We need the cap that closes the tail of an inspection drone's body, lets the cooling air out and carries the power button and service socket. Measured from the middle of the tail wall, which is flat for about 31 mm to each side, 18 mm down and 21 mm up, a 25 mm square fan sits centred and stands 11.4 mm out with its screw heads, tapped M2.5 holes lie 20 mm to each side and 9 mm down, and wire holes lie 20 mm to each side and 8 mm up; the button (M8 thread, 10 mm deep) goes in front of the left one and a 10 by 5 mm USB-C socket, upright and 10 mm deep, in front of the right. A foam strip 1.5 mm thick seals the joint and should be squeezed to 1 mm, fine mesh will be bonded behind the air outlet, and the drone is rated IP43 from -20 to 45 °C, at 10,000 a year.

The cap has to clear the fan, keep rain out and hold two controls. I mould it in PC-ABS with a 1.6 mm wall; the sides lean 4° so that it leaves the tool easily.

It is 61 by 37 mm, set 1.5 mm above the wall's middle to fit its flat, and 13 mm deep. With the 1 mm seal gap the inside is 12.4 mm from the wall, so the fan's screw heads have 1 mm left, enough for the mesh.

Two screw wells go down to the wall and leave 2 mm of plastic under each head. Their feet stand 1 mm below the rim, so tightening the screws can't crush the foam further. Seven slots of 22 by 1.8 mm lie over the fan; the mesh does the fine sealing. The button gets an 8.1 mm hole and the socket a 10.1 by 5.1 mm slot, both straight in front of their wire holes.

The part in CadQuery (millimetres):

```python
"""Tail cover.

Seen from behind the drone, x points right, y up and z out toward the viewer.
The origin lies in the rim's plane, 1 mm out from the middle of the tail wall.
"""

import math
import cadquery as cq


def tan(degrees):
    return math.tan(math.radians(degrees))


DRAFT = 1
SKIN = 1.6  # wall of the moulded covers
CLEAR = {2.2: 2.5, 2.5: 2.9, 3: 3.4, 4: 4.3, 6: 6.6}
SHELL_FOOT_D = 7.4
COVER_W = 61
COVER_H = 37
TAIL_DEPTH = 13
COVER_UP, COVER_CORNER = 1.5, 7
COVER_GAP = 1
COVER_SCREWS = [(-20, -9), (20, -9)]
PANEL_AT = (20, 8)
BUTTON_D = 8
USB_W = 10
USB_H = 5
FAN_W = 25
SEAT = 2  # plastic under a cover screw's head


def level(z):
    return cq.Workplane("XY", origin=(0, 0, z))


def flared(d, height, z):
    """Round shapes at the cover screws that widen upward by their draft."""
    cone = cq.Solid.makeCone(d / 2, d / 2 + height * tan(DRAFT), height)
    return level(z).pushPoints(COVER_SCREWS).eachpoint(lambda loc: cone.moved(loc), True)


def cowl(depth, inset=0):
    """The solid shape of an end cover, inset from its skin."""
    profile = (
        cq.Sketch()
        .rect(COVER_W - 2 * inset, COVER_H - 2 * inset)
        .vertices()
        .fillet(COVER_CORNER - inset)
        .reset()
    )
    return (
        cq.Workplane("XY", origin=(0, COVER_UP, 0))
        .placeSketch(profile)
        .extrude(depth - inset, taper=4)
        .faces(">Z")
        .edges()
        .fillet(3 - inset)
    )


def end_cover(depth):
    cavity = cowl(depth, SKIN).cut(flared(7.6, depth, 0))
    feet = level(-COVER_GAP).pushPoints(COVER_SCREWS).circle(SHELL_FOOT_D / 2).extrude(COVER_GAP)
    holes = level(-COVER_GAP).pushPoints(COVER_SCREWS).circle(CLEAR[2.5] / 2).extrude(SEAT)
    return (
        cowl(depth)
        .cut(cavity)
        .union(feet)
        .cut(flared(5.2, depth, SEAT - COVER_GAP))
        .cut(holes)
    )


inside = TAIL_DEPTH - SKIN

# air slots
vent = level(inside).rarray(3.5, 1, 7, 1).slot2D(FAN_W - 3, 1.8, 90).extrude(SKIN)
button = level(inside).center(-PANEL_AT[0], PANEL_AT[1]).circle((BUTTON_D + 0.1) / 2).extrude(SKIN)
usb = level(inside).center(*PANEL_AT).slot2D(USB_W + 0.1, USB_H + 0.1, 90).extrude(SKIN)

result = end_cover(TAIL_DEPTH).cut(vent).cut(button).cut(usb)
```
